In the middle of a suction chuck for wafers, one screw holds the aluminium chuck on its hollow spindle. The vacuum that grips the wafer has to pass through the same spot.

Measure down from the wafer's underside, in mm. The chuck's recessed floor is at 0.5, and nothing may stand above it. In the centre is a pocket 7.2 across with its floor at 3.6, then a 5.5 hole. The spindle's end is at 6.5, with an M5 thread 8 deep and a 4.2 bore below it.

The screw should clamp with about 1.2 kN, and the aluminium under it shouldn't see more than 100 MPa, so that the seat doesn't creep. The vacuum needs a clear way at least 2 mm wide. The chuck is changed from above, in the tool. 300 a year.

A bored screw does both jobs, so I turn an M5 from 303 stainless with a 2.2 mm hole right through, a little wider than the 2 mm asked.

The head is 7 mm across and 3 mm high, so its top lies 0.1 mm below the chuck's floor. On the 5.5 mm hole it bears on 14.7 mm², and 1,200 N gives 82 MPa. That clamping takes about 0.2 × 0.005 × 1,200 = 1.2 N m.

The bore weakens the shank. At the thread's root 12.7 - 3.8 = 8.9 mm² remain, so it carries 135 MPa, which 303 stands.

The shank is 9 mm long, with the first 2 mm plain. About 6 mm reaches into the spindle's thread, more than one diameter.

A 3 mm hexagon socket, 2.6 mm deep, is broached into the head for a key from above. Its mouth opens to 5 mm and serves as the vacuum port. The screw is blackened.

The part in build123d (millimetres):

```python
"""Chuck screw. z points up from the underside of its head, which lies 3.6 below the wafer's underside."""

from build123d import *

LEAD_IN = 0.5
CHUCK_PORT = 5
DRAW_D = 5
DRAW_L = 9
DRAW_BORE = 2.2
DRAW_HEAD = (7, 3)
DRAW_SOCKET = (3, 2.6)
DOWN = (0, 0, -1)
MID = Align.CENTER
HIGH = Align.MAX


def seat(at, way, d, depth, lead=LEAD_IN):
    """A bore with a lead-in chamfer."""
    with Locations(Plane(at, z_dir=-Vector(way))):
        Cylinder(d / 2, depth, align=(MID, MID, HIGH), mode=Mode.SUBTRACT)
        Cone(d / 2, d / 2 + lead, lead, align=(MID, MID, HIGH), mode=Mode.SUBTRACT)


def hexagon(flats, z0, z1, mode=Mode.ADD, turn=0):
    with BuildSketch(Plane.XY.offset(z0)) as s:
        RegularPolygon(flats / 2, 6, major_radius=False, rotation=turn)
    extrude(s.sketch, z1 - z0, mode=mode)


def turned(*section):
    """Revolves a half section, given as (diameter, z), about z."""
    with BuildSketch(Plane.XZ) as s:
        Polygon(*[(d / 2, z) for d, z in section], align=None)
    revolve(Plane.XZ * s.sketch_local, Axis.Z)


(head, top), (key, depth) = DRAW_HEAD, DRAW_SOCKET
with BuildPart() as p:
    turned((DRAW_BORE, -DRAW_L), (DRAW_D - 2 * LEAD_IN, -DRAW_L), (DRAW_D, LEAD_IN - DRAW_L), (DRAW_D, 0), (head, 0), (head, top), (DRAW_BORE, top))
    seat((0, 0, top), DOWN, key, depth, (CHUCK_PORT - key) / 2)
    hexagon(key, top - depth, top, Mode.SUBTRACT)

result = p.part
```
